At the closed end of a robot's worm-driven joint, a short shaft ends in a thin stub inside its last ball bearing, and this part carries the bearing on that stub. Measured from the gear wheel's middle plane, the wheel's face is at 10 mm, the shaft's round stub of 17.96 mm ends at 15 mm, and the bearing, 30 mm bore and 9 mm wide, stands from 10 to 19 mm. A long M6 countersunk screw runs through the hollow shaft and draws everything together. Outside the bearing, in the tighter of the part's two places, there is a blind recess 32 mm across, whose floor is at 22 mm. The bearing passes about 2 kN across the axis at peak load. The joint is greased and sealed, and the yearly need is 120.

The part is a plug that makes a 30 mm journal out of an 18 mm stub, and all its working faces are round, so it is turned from 7075 bar in one clamping for journal and recess.

An 18 mm recess, 6 mm deep, centres it on the stub. The stub enters by 5 mm, so 1 mm stays free and the cap seats on the wheel's face, not on the shaft's end. The screw's pull then clamps the wheel. At 2 kN the stub bears 2,000 / (18 × 4.5 mm) = 25 MPa.

The journal runs from 10 to 21.5 mm, past the whole bearing, and stays 0.5 mm short of the recess's floor. That leaves no room for a screw head, so the M6 head is sunk into the 5.5 mm end wall. Chamfers at both ends of the journal lead it into the bearing's ring.

The model, in FreeCAD:

```python
"""Shaft cap."""

import FreeCAD as App
import Part
from FreeCAD import Vector

CLEAR = {2: 2.4, 3: 3.4, 4: 4.5, 5: 5.5, 6: 6.6, 8: 9}
WHEEL_HUB = 20
JOINT_BEARING = (30, 47, 9)  # 6906
SEAT_FROM = WHEEL_HUB / 2
CAP_FACE, SHAFT_STUB = 21.5, 18


def drill(shape, level, diameter, depth):
    return shape.cut(Part.makeCylinder(diameter / 2, depth, Vector(0, 0, level - depth)))


def countersink(shape, level, thread, depth):
    """A clearance hole for an ISO 10642 screw."""
    shape = drill(shape, level, CLEAR[thread], depth)
    return shape.cut(Part.makeCone(0.12 * thread, 1.12 * thread, thread, Vector(0, 0, level - thread)))


seat = JOINT_BEARING[0]
cap = Part.makeCylinder(seat / 2, CAP_FACE - SEAT_FROM, Vector(0, 0, SEAT_FROM))
cap = cap.makeChamfer(0.5, [e for e in cap.Edges if isinstance(e.Curve, Part.Circle)])
cap = drill(cap, SEAT_FROM + 6, SHAFT_STUB, 6)
cap = countersink(cap, CAP_FACE, 6, 8)

result = cap
Part.show(result)
```
